Job: join a yoke to a head so that the head nods about x and leans about y, both axes meeting at one centre, which is your datum.

Each of the four arms of the joint is a shoulder screw with a 4 mm shoulder and a 5 mm long M3 thread. The screws turn in bronze bushes, 4 mm long with their flanges, which face each other 21 mm apart, on x and on y alike. The head and its wig weigh 1.3 kg, and two rods at y = 29 mm add up to 190 N along z.

The part is also the stop for both axes. In nod it meets two 3 mm pins that lie along x at y ±4.5, 9.43 mm below the centre; this must happen at 26°. In lean it meets a flat heel of the head's fork, 7.27 mm above the centre and reaching 7.2 mm to each side; this must happen at 16°. One per head, 100 heads a year.

The stops set the thickness. At 26° a pin's surface is 9.43 cos 26° − 4.5 sin 26° − 1.5 = 5.0 mm from the tilted mid-plane. The heel gives 7.27 cos 16° − 7.2 sin 16° = 5.0 mm as well. So the block is 10 mm thick, with flat faces above and below.

In plan it is 20.8 mm square, which leaves 0.1 mm at each bush flange. The corners are rounded to 4 mm.

Each side has a blind M3 thread, 6 mm deep, for the 5 mm screw end. The tapping drill's full width stops 2.9 mm from the centre, so the four holes don't break into each other.

Weight and rods put about 200 N on two screws, 100 N each. When the rods force the block against a pin, their moment of up to 190 × 29 = 5500 N mm also passes through the two screws on y. Their bushes' middles are 25 mm apart, so that adds 220 N, and one of them bears about 320 N. The screws on x bear more. The pin's push acts 4.5 cos 26° + 9.43 sin 26° = 8.2 mm from the x axis, so it reaches 5500 / 8.2 = 670 N. At a full nod down the rods' 190 N push the block the same way, and the two screws on x hold it against 860 N, 430 N each. This acts 4.6 mm from the middle of the 5 mm thread and presses the aluminium with at most 430 / (3 × 5) × (1 + 6 × 4.6 / 5) = 190 N/mm², about 70% of the yield strength of 6061-T6, 276 N/mm². I mill the outline and drill the four sides in a jig, because the two axes have to cross at one point.

The part in CadQuery (millimetres):

```python
"""Cross."""

import cadquery as cq

PITCH = 0.5
CROSS_HALF = 10.4
CROSS_T = 10

d, depth = 3, 6
core, end = d - PITCH, depth + 3 * PITCH

bore = (
    cq.Workplane("XY")
    .polyline([
        (CROSS_HALF, 0),
        (CROSS_HALF, d / 2),
        (CROSS_HALF - depth, d / 2),
        (CROSS_HALF - depth, core / 2),
        (CROSS_HALF - end, core / 2),
        (CROSS_HALF - end - 0.3 * core, 0),
    ])
    .close()
    .revolve(360, (0, 0, 0), (1, 0, 0))
)

result = cq.Workplane("XY").box(2 * CROSS_HALF, 2 * CROSS_HALF, CROSS_T).edges("|Z").fillet(4)
for angle in (0, 90, 180, 270):
    result = result.cut(bore.rotate((0, 0, 0), (0, 0, 1), angle))
```
